- Closes the rear of a drone's fuselage and carries its petrol engine.
- Datum: centreline (y) and ground (z), in mm.
- Skin inside: half width 61 at z 385, from z 251 up to z 423.
- Engine: four M5 studs at y ±33, z 317 and 397, reaching 9.5 in from the rear face. It weighs 2.5 kg, with its centre of mass about 100 behind. Design for 5.7 g to breaking, and 6 N m of torque.
- Ahead: two upright webs, 3 thick, from y ±18 outward. Each has two tabs 24 high and 3 long, at z 290 and 357.
- Wires and fuel hose pass through two 18 mm grommets on the centreline, z 300 and 402.
- A bright metal sheet behind it keeps off radiant heat. Petrol may drip on it.
- Build rate: 60 a year.

The engine's overhang sets the load: 2.5 × 9.81 × 5.7 = 140 N at 100 mm is 14 N m. Over two rows of studs 80 mm apart, that is 87 N on each stud.

Birch plywood 9 mm thick takes this and bonds straight to the skin and webs. The thickness also houses pronged M5 nuts with barrels 8 mm long. They go in from the front, in 6.5 mm holes, so the engine's pull seats them harder.

The outline is laser-cut, 0.1 mm inside the skin for glue. The web slots are routed 3.2 mm wide. A cutter leaves round ends, so each slot is 27.2 mm long overall, and the square 24 mm tab fits between the rounds.

Two 18 mm holes take the grommets. Paint seals the faces and edges against petrol.

The part in OpenSCAD (millimetres):

```openscad
// Firewall.

$fn = 96;

LEFT = 1;
RIGHT = -1;
SIDES = [LEFT, RIGHT];
UPPER = 1;
LOWER = -1;
GLUE = 0.1;  // bond line
DRAFT = tan(1.5);
TEE_NUT_BARREL = 6.5;
HULL_ROWS = [
    [0, 6, 305, 312, 298], [-5, 13, 305, 321, 291], [-14, 20, 306, 331, 285], [-40, 33, 308, 351, 272],
    [-100, 57, 313, 389, 252], [-200, 85, 321, 438, 226], [-340, 111, 333, 483, 202], [-480, 123, 345, 505, 188],
    [-620, 126, 356, 512, 184], [-800, 122, 368, 504, 191], [-1000, 113, 377, 488, 211], [-1150, 105, 382, 476, 228],
    [-1310, 97, 385, 462, 241], [-1500, 83, 385, 444, 248], [-1715, 62, 385, 424, 250], [-1760, 57, 385, 420, 250]
];
BACK_SHAPE = [[1, 0], [0.84, 0.4], [0.72, 0.9], [0.6, 1], [0, 1]];
BELLY_SHAPE = [[1, 0], [0.94, 0.4], [0.88, 0.9], [0.7, 1], [0, 1]];
SHELL_WALL = 1.2;
TAIL_END = -1715;
LAP_SEAT = SHELL_WALL + GLUE;  // depth under the outside
PLY = 3;
TAB_PLAY = 0.2;
FIREWALL = [TAIL_END + 9, 9];  // front face, thickness
TAIL_WEB_Y = 18;
TAIL_WEB_TABS = [[290, 24], [357, 24]];  // z, width
FIREWALL_WAY_ZS = [300, 402];
FIREWALL_WAY_D = 18;
THRUST_Z = 357;
ENGINE_SCREWS = [66, 80];  // across, up
CURVE_STEPS = 64;  // per quarter of the outline

function slope(rows, i, n) =
    let (a = rows[max(i - 1, 0)], b = rows[i], c = rows[min(i + 1, len(rows) - 1)])
    i == 0 || i == len(rows) - 1
        ? (c[n] - a[n]) / (c[0] - a[0])
        : ((b[n] - a[n]) / (b[0] - a[0]) * (c[0] - b[0])
            + (c[n] - b[n]) / (c[0] - b[0]) * (b[0] - a[0])) / (c[0] - a[0]);

// The row at that station, on smooth curves through the given rows.
function between(rows, at) =
    let (
        k = max(0, min(len(rows) - 2, len([for (r = rows) if (r[0] >= at) 1]) - 1)),
        h = rows[k + 1][0] - rows[k][0],
        t = (at - rows[k][0]) / h
    )
    [for (n = [1 : len(rows[0]) - 1])
        (1 + 2 * t) * pow(1 - t, 2) * rows[k][n] + t * pow(1 - t, 2) * h * slope(rows, k, n)
        + t * t * (3 - 2 * t) * rows[k + 1][n] + t * t * (t - 1) * h * slope(rows, k + 1, n)];

function bezier(points, t) =
    len(points) == 1
        ? points[0]
        : bezier([for (i = [0 : len(points) - 2]) (1 - t) * points[i] + t * points[i + 1]], t);

// Width, crease, back and belly at x, drawn in to leave a wall of that thickness.
function hull_row(x, inset = 0) =
    let (
        row = between(HULL_ROWS, x),
        ahead = between(HULL_ROWS, x + 0.1),
        wall = [for (i = [0 : 3]) inset * norm([1, (ahead[i] - row[i]) / 0.1])]
    )
    [row[0] - wall[0], row[1], row[2] - wall[2], row[3] + wall[3]];

// Control points (y, z) from the crease to the back or the belly, where the halves meet with draft.
function hull_quarter(row, level) =
    let (
        width = row[0],
        crease = row[1],
        z = level == UPPER ? row[2] : row[3],
        shape = level == UPPER ? BACK_SHAPE : BELLY_SHAPE
    )
    [for (p = shape)
        [width * p[0], crease + (z - crease) * p[1] - (p[1] == 1 ? level * DRAFT * width * p[0] : 0)]];

// The room for a bulkhead, laid flat with y across and z up.
module frame_outline(frame, inset) {
    a = hull_row(frame[0], inset);
    b = hull_row(frame[0] - frame[1], inset);
    row = [min(a[0], b[0]), min(a[1], b[1]), min(a[2], b[2]), max(a[3], b[3])];
    lower = hull_quarter(row, LOWER);
    upper = hull_quarter(row, UPPER);
    half = concat(
        [for (i = [CURVE_STEPS : -1 : 0]) bezier(lower, i / CURVE_STEPS)],
        [for (i = [1 : CURVE_STEPS]) bezier(upper, i / CURVE_STEPS)]
    );
    polygon(concat(half, [for (i = [len(half) - 2 : -1 : 1]) [-half[i][0], half[i][1]]]));
}

module web_slots(y, tabs, thick = PLY) {
    for (side = SIDES, tab = tabs)
        translate([side * (y + thick / 2), tab[0]])
            hull()
                for (end = [-1, 1])
                    translate([0, end * tab[1] / 2])
                        circle(d = thick + TAB_PLAY);
}

module firewall_holes(stud) {
    for (a = [1, -1], b = [1, -1])
        translate([a * ENGINE_SCREWS[0] / 2, THRUST_Z + b * ENGINE_SCREWS[1] / 2])
            circle(d = stud);
    for (z = FIREWALL_WAY_ZS)
        translate([0, z])
            circle(d = FIREWALL_WAY_D);
}

linear_extrude(height = FIREWALL[1])
    difference() {
        frame_outline(FIREWALL, LAP_SEAT);
        web_slots(TAIL_WEB_Y, TAIL_WEB_TABS);  // routed
        firewall_holes(TEE_NUT_BARREL);
    }
```
